- Front, top and back of the hood over a robot's vertical drive. Two flat side sheets are welded to it, and the hood lifts off upward for belt work.
- Datum: x = 0 on the head's centre line; y = 0 on the front of the drive's mounting plate; z = 0 at the head's lower end.
- Foot block: front face at y -40.8, M3 threads at x ±28, z 4.
- Rear tab: face at y 121.8, M3 nuts at x ±14, z 171.
- Moving screw heads reach forward to y -38.
- The motor, 57 mm square, lies along y at z 232. Its brake ends at y 118. It gets hot.
- The mounting plate's top is at z 278. An air elbow, 9.2 mm across corners, screws into it at y 5.
- Below and behind, a fixed beam has its top at z 146. 200 a year.

Three faces in one strip leave only the sides to weld, so the front the operator sees has no seam. The strip is 1.2 mm steel, 124 mm wide: the front 280 mm high, the top 165 mm deep, the back 122 mm high.

The front's inner face lies on the foot block, which leaves 2.8 mm to the moving screw heads. The back stops at z 158, so it passes 12 mm above the beam. Top and front meet in a rolled brow of 22 mm outside radius. The rear corner is a plain bend.

Six slots of 70 x 4 mm in the back, centred on the motor's height, let its heat out where drips do not fall. An 11 mm hole in the top lets the elbow through; once that and the hood's screws are out, the hood is free to lift.

Powder coating comes after the welds are ground.

CAD program (build123d, mm):

```python
"""Hood wrap. The datum, on the mounting plate's front at the head's lower end, lies at x 0, y 483, z 323 here."""

from build123d import *

RIGHT = (1, 0, 0)
FRONT = (0, -1, 0)
REAR = (0, 1, 0)
DOWN = (0, 0, -1)
UP = (0, 0, 1)
CLEARANCE = {3: 3.4, 4: 4.5, 5: 5.5, 6: 6.6, 8: 9.0}


def grid(xs, ys, zs):
    """All points of a pattern; each argument is one value or several."""
    many = lambda v: v if isinstance(v, (list, tuple)) else (v,)
    return [(x, y, z) for x in many(xs) for y in many(ys) for z in many(zs)]


def pair(half, about=0):
    return about - half, about + half


def row(count, pitch, about=0):
    return [about + (i - (count - 1) / 2) * pitch for i in range(count)]


COVER_T = 1.2
Z_PLATE_Y = 483
Z_MID = 453
TEETH = 20
BELT_PITCH = 3
BELT_L, Z_BELT_L = 1002, 468  # endless
SPAN, Z_SPAN = ((length - TEETH * BELT_PITCH) / 4 for length in (BELT_L, Z_BELT_L))  # mid-stroke to either wheel
HOOD_X, HOOD_FRONT, HOOD_REAR, HOOD_LOW, HOOD_STEP, HOOD_TOP, HOOD_R = 62, 441, 606, 323, 481, 603, 22
HOOD_SCREW_X = pair(28)
HOOD_REAR_SCREWS = (pair(14), 494)
Z_PLATE_T = 10
Z_FOOT_T = 8
HOOD_SCREW_Z = HOOD_LOW + Z_FOOT_T / 2
ELBOW_Y = Z_PLATE_Y + Z_PLATE_T / 2
CUT = Mode.SUBTRACT


def facing(spot, way):
    """A place whose z axis points that way."""
    return Plane(spot, REAR if way[0] else RIGHT, way).location


def boss(spots, way, d, length, mode=Mode.ADD):
    with Locations(*[facing(spot, way) for spot in spots]):
        Cylinder(d / 2, length, align=(Align.CENTER, Align.CENTER, Align.MIN), mode=mode)


def drill(spots, way, d, depth):
    boss(spots, way, d, depth, CUT)


def outline(plane, corners):
    """A sketch through corners (a, b) or (a, b, radius)."""
    with BuildSketch(plane) as sketch:
        with BuildLine():
            Polyline([c[:2] for c in corners], close=True)
        make_face()
        for a, b, radius in (c for c in corners if len(c) == 3):
            fillet(sketch.vertices().sort_by_distance((a, b, 0))[0], radius)
    return sketch.sketch


SKETCH_PLANES = {"x": (Plane.YZ, 1, RIGHT), "y": (Plane.XZ, -1, REAR), "z": (Plane.XY, 1, UP)}


def prism(axis, span, corners, mode=Mode.ADD):
    """Extrudes an outline along an axis; its corners are in the other two coordinates."""
    plane, sense, way = SKETCH_PLANES[axis]
    extrude(outline(plane.offset(sense * min(span)), corners), abs(span[1] - span[0]), way, mode=mode)


def rounded(spans_a, spans_b, radius):
    (a0, a1), (b0, b1) = spans_a, spans_b
    return [(a0, b0, radius), (a1, b0, radius), (a1, b1, radius), (a0, b1, radius)]


def folded(line, t):
    """The section of sheet that lies left of a line; bends have an inside radius of t, unless a corner gives one."""
    points = [Vector(*c[:2]) for c in line]
    ways = [(b - a).normalized() for a, b in zip(points, points[1:])]
    near, far = [], []
    for corner, p, before, after in zip(line, points, [ways[0], *ways], [*ways, ways[-1]]):
        mean = before + after
        q = p + Vector(-mean.Y, mean.X) * (t / (1 + before.dot(after)))
        turn, r = before.cross(after).Z, corner[2] if len(corner) == 3 else t
        near.append((p.X, p.Y) if abs(turn) < 1e-9 else (p.X, p.Y, r + t * (turn > 0)))
        far.append((q.X, q.Y) if abs(turn) < 1e-9 else (q.X, q.Y, r + t * (turn < 0)))
    return near + far[::-1]


with BuildPart() as wrap:
    prism("x", pair(HOOD_X), folded([(HOOD_REAR, HOOD_STEP), (HOOD_REAR, HOOD_TOP), (HOOD_FRONT, HOOD_TOP, HOOD_R - COVER_T), (HOOD_FRONT, HOOD_LOW)], COVER_T))
    drill(grid(HOOD_SCREW_X, HOOD_FRONT, HOOD_SCREW_Z), REAR, CLEARANCE[3], COVER_T)
    drill(grid(HOOD_REAR_SCREWS[0], HOOD_REAR, HOOD_REAR_SCREWS[1]), FRONT, CLEARANCE[3], COVER_T)
    drill([(0, ELBOW_Y, HOOD_TOP)], DOWN, 11, COVER_T)  # the outer elbow is screwed into the Z plate through here
    for z in row(6, 9, Z_MID + Z_SPAN):  # the motor's heat leaves here
        prism("y", (HOOD_REAR - COVER_T, HOOD_REAR), rounded(pair(35), pair(2, z), 1.5), CUT)

result = wrap.part
```
